- Last piece of a robot arm: joins the final joint to the tool, and holds a small board, two push buttons and a tool socket.
- Datum: the joint's seam, z = 0, with z towards the tool. The tool's face is at z = 30.
- Joint output: 50.46 mm diameter from z = 0.5 to 9.5; six outward M2.5 threads at z = 6.6, every 60° from 0°; a 2 mm pin at 15°, z = 2.9, 0.9 proud. The arm beside it is 57 mm across and ends at z = −0.25. A 6.5 mm elastic band hides the screws.
- Tool: six M4 screws on a 49 mm circle, 25 mm spigot 0.8 high.
- Board: 41 mm across, three M2 screws on a 35.5 mm circle at 40, 140 and 235°, 3 mm free behind its middle.
- Buttons: M10 × 0.75, 12.5 mm heads, on opposite sides. Socket: M8 × 0.5, 10 mm head.
- Load: 5 kg; 23 N m bending at peak.
- 1,500 a year.

Nearly every surface is round about one axis, so it is turned from 6061-T6 bar, then slotted and drilled from both ends and all round.

The 50.5 mm seat slips over the joint's output and takes its screws radially, countersunk under the band. Behind it, a 42 mm room admits the board and leaves a 7 mm wall. That wall carries the M4 threads, 7.6 mm deep: at peak the most loaded screw pulls 4 × 23 / (6 × 0.049) = 313 N.

The tool's holes start at 22.5°, so that they pass between the buttons at 0 and 180° and the socket at 285°. Buttons and socket sit in spot faces 1 mm deep, which give their heads a flat seat on the round skin.

The board rests on a ledge at z = 23.5, with a 31 mm well 3.5 mm deep behind it. The end wall left is 3 mm, or 2 mm under the spigot's recess.

The model, in FreeCAD:

```python
"""Tool end."""

import math
import FreeCAD as App
import Part
from FreeCAD import Vector

HAND_LENGTH = 144
J7_SEAM = 114
SLIP = 0.04
EDGE = 0.3
PITCH = {2: 0.4, 2.5: 0.45, 3: 0.5, 4: 0.7}
CLEAR = {2: 2.2, 2.5: 2.7, 3: 3.2, 4: 4.3, 5: 5.5}
SUNK_HEAD = 2.24
SEAM_GAP = 0.25
GROOVE_DEPTH = 0.8
HEAD_SUNK = 0.04
KEY_D = 2
KEY_WAY, KEY_WAY_LENGTH = 1.7, 4.1  # the slot for the joint's pin: its reach outward from the seat, and the z at which it ends
SKIN, BAND, BAND_AT, SEAT, COUNT = 57, 6.5, 6.6, 50.5, 6
FLANGE = 9.5
RADIAL_SCREW = 2.5
GROOVE = SKIN - 2 * GROOVE_DEPTH
GROOVE_CUTTER = 8
TOOL_LENGTH = HAND_LENGTH - J7_SEAM
TOOL_PCD, TOOL_PILOT = 49, 25
TOOL_ROOM, TOOL_LEDGE, TOOL_WELL, TOOL_FLOOR = 42, 23.5, 31, 27
TOOL_BOARD_PCD = 35.5
TOOL_BOARD_ANGLES = (40, 140, 235)
TEACH_ANGLES, TEACH_Z, TEACH_THREAD, TEACH_D, TEACH_SEAT = (0, 180), 20, 10, 12.5, 27
TOOL_SOCKET_ANGLE = 285
TOOL_SOCKET_Z = 18
TOOL_SOCKET_THREAD = 8
TOOL_D, TOOL_SCREW_ANGLES = 56, [22.5 + 60 * k for k in range(6)]


def spaced(count):
    return [360 * k / count for k in range(count)]


def on_face(pcd, angles, z, way=1):
    """Places on a bolt circle; each one's z points out of the metal."""
    places = []
    for a in angles:
        turn = App.Rotation(Vector(0, 0, 1), a)
        flip = App.Rotation(Vector(1, 0, 0), 0 if way > 0 else 180)
        places.append(App.Placement(turn.multVec(Vector(pcd / 2, 0, z)), turn * flip))
    return places


def on_rim(d, angles, z):
    places = []
    for a in angles:
        turn = App.Rotation(Vector(0, 0, 1), a)
        places.append(App.Placement(turn.multVec(Vector(d / 2, 0, z)), turn * App.Rotation(Vector(0, 1, 0), 90)))
    return places


def revolved(points):
    face = Part.Face(Part.makePolygon(points + points[:1]))
    return face.revolve(Vector(0, 0, 0), Vector(0, 0, 1), 360)


def hole_shape(d, depth, thread=0, pitch=0, sink=0, bore=None):
    """A hole from z = 0 down; one without a thread goes through."""
    core, lead = (d - pitch) / 2, 0.03 if sink else 0.3
    if sink:
        mouth = [(sink / 2 + lead, lead), (d / 2, (d - sink) / 2)]
    elif bore:
        mouth = [(bore[0] / 2, lead), (bore[0] / 2, -bore[1]), (d / 2, -bore[1])]
    else:
        mouth = [(d / 2, lead)]
    if thread:
        end = [(d / 2, -thread), (core, -thread), (core, -depth), (0, -depth - core / math.tan(math.radians(70)))]
    else:
        end = [(d / 2, -depth), (0, -depth)]
    return revolved([Vector(r, 0, z) for r, z in [(0, lead)] + mouth + end])


def tapped(d, depth):
    return hole_shape(d, depth + 2.5 * PITCH[d], depth, PITCH[d])


def drilled(places, hole):
    return [hole.transformed(place.toMatrix()) for place in places]


def stepped(start, outside, inside):
    """Half section of a round piece. Each step is (diameter, the z at which it ends); outer corners are chamfered."""
    def side(steps):
        levels = [start] + [z for _, z in steps]
        return [Vector(d / 2, 0, z) for (d, _), pair in zip(steps, zip(levels, levels[1:])) for z in pair]

    corners = side(outside) + side(inside)[::-1]
    points = []
    for before, corner, after in zip(corners[-1:] + corners, corners, corners[1:] + corners[:1]):
        come, go = corner - before, after - corner
        size = min(EDGE, math.floor(4 * min(come.Length, go.Length) + 1e-6) / 10)
        if come.cross(go).y < 0 and corner.x > 0 and size > 0:
            points += [corner - come * (size / come.Length), corner + go * (size / go.Length)]
        else:
            points.append(corner)
    return points


def band_groove():
    base = Vector(0, 0, BAND_AT - BAND / 2)
    return Part.makeCylinder(GROOVE / 2 + GROOVE_CUTTER, BAND, base).cut(Part.makeCylinder(GROOVE / 2, BAND, base))


def key_way():
    width = KEY_D + SLIP
    slot = Part.makeBox(2 * KEY_WAY, width, KEY_WAY_LENGTH, Vector(SEAT / 2 - KEY_WAY, -width / 2, 0))
    upright = [e for e in slot.Edges if e.BoundBox.ZLength > KEY_WAY_LENGTH / 2]
    slot = slot.makeFillet(0.8, upright)
    return slot.rotated(Vector(0, 0, 0), Vector(0, 0, 1), 90 / COUNT)


def tool_end_holes():
    spot, wall = TOOL_D / 2 - TEACH_SEAT, (TOOL_D - TOOL_ROOM) / 2 + 1
    holes = drilled(on_face(TOOL_PCD, TOOL_SCREW_ANGLES, TOOL_LENGTH), tapped(4, 7.6))
    holes += drilled(on_face(TOOL_BOARD_PCD, TOOL_BOARD_ANGLES, TOOL_LEDGE, -1), tapped(2, 4))
    holes += drilled(on_rim(TOOL_D, TEACH_ANGLES, TEACH_Z),
                     hole_shape(TEACH_THREAD, wall + 2.6, wall + 1.3, 0.75, bore=(TEACH_D + 0.5, spot)))
    holes += drilled(on_rim(TOOL_D, [TOOL_SOCKET_ANGLE], TOOL_SOCKET_Z),
                     hole_shape(TOOL_SOCKET_THREAD, wall + 1, wall, 0.5, bore=(TOOL_SOCKET_THREAD + 2.5, spot)))
    holes += drilled(on_rim(GROOVE, spaced(COUNT), BAND_AT),
                     hole_shape(CLEAR[RADIAL_SCREW], (GROOVE - SEAT) / 2 + 0.4, sink=SUNK_HEAD * RADIAL_SCREW + 2 * HEAD_SUNK))
    return holes


def make_tool_end():
    end = revolved(stepped(SEAM_GAP, [(SKIN, BAND_AT + BAND / 2 + 1.5), (TOOL_D, TOOL_LENGTH)],
                           [(SEAT, FLANGE), (TOOL_ROOM, TOOL_LEDGE), (TOOL_WELL, TOOL_FLOOR), (0, TOOL_LENGTH - 1), (TOOL_PILOT, TOOL_LENGTH)]))
    end = end.cut(band_groove()).cut(key_way())
    return end.cut(tool_end_holes()).removeSplitter()


result = make_tool_end()
Part.show(result)
```
